Each end of a lift cylinder hinges between two steel lugs, and a pin joins them. From the middle of the joint outward:

- the cylinder's eye is 25 mm wide, with a 20 mm bore;
- the lugs' inner faces are 13 mm from the middle, and each lug is 8 mm thick with a reamed 20 mm hole;
- both outer sides are free.

The cylinder pushes with up to 6.3 kN and swings by up to 47°. The pin must not work its way out, and a dealer's fitter must be able to take it out on site with pliers and a drift. There is grit and damp. At two a machine, 400 are needed a year.

For 6.3 kN a 20 mm pin is lightly loaded. Each half of the push acts about 11 mm from its lug's middle, so the pin bends with 34 N m, or 43 MPa. C45 bright bar is ample, and grinding it to 19.96 mm lets it turn in the 20 mm holes.

A circlip at each end holds the pin and comes off with pliers. Two equal ends mean that the pin can't be fitted the wrong way round. The grooves are 19 mm across and 1.3 mm wide. They start 21.5 mm from the middle, half a millimetre outside the lugs, so the rings don't bind. Another 3.5 mm beyond each groove, 2.5 mm of it at full diameter, backs its ring.

This makes the pin 52.6 mm long. Both ends have a 1 mm chamfer to find the holes.

The model, in build123d:

```python
"""Lug pin."""

from build123d import *

RUN_FIT = 0.04  # comes off a pin that turns
LEAD_IN = 1
LUG_T = 8
LUG_GAP = 26
PIN_D = 20
CIRCLIP = {20: (19, 1.2, 4, 2.6), 17: (16.2, 1, 3.8, 2.3)}  # DIN 471: groove, thickness, lug, width
PIN_PLAY, PIN_END = 0.5, 3.5  # at each end; lugs are welded in pairs on a distance piece
LUG_GRIP = LUG_GAP + 2 * LUG_T
d = PIN_D
grip = LUG_GRIP

groove, clip = CIRCLIP[d][:2]
slot, inner = clip + 0.1, grip / 2 + PIN_PLAY
with BuildPart() as pin:
    Cylinder((d - RUN_FIT) / 2, 2 * (inner + slot + PIN_END))
    chamfer(pin.edges().filter_by(GeomType.CIRCLE), LEAD_IN)
    with BuildSketch(Plane.XZ):
        with Locations((groove / 2, inner + slot / 2), (groove / 2, -inner - slot / 2)):
            Rectangle(d, slot, align=(Align.MIN, Align.CENTER))
    revolve(axis=Axis.Z, mode=Mode.SUBTRACT)

result = pin.part
```
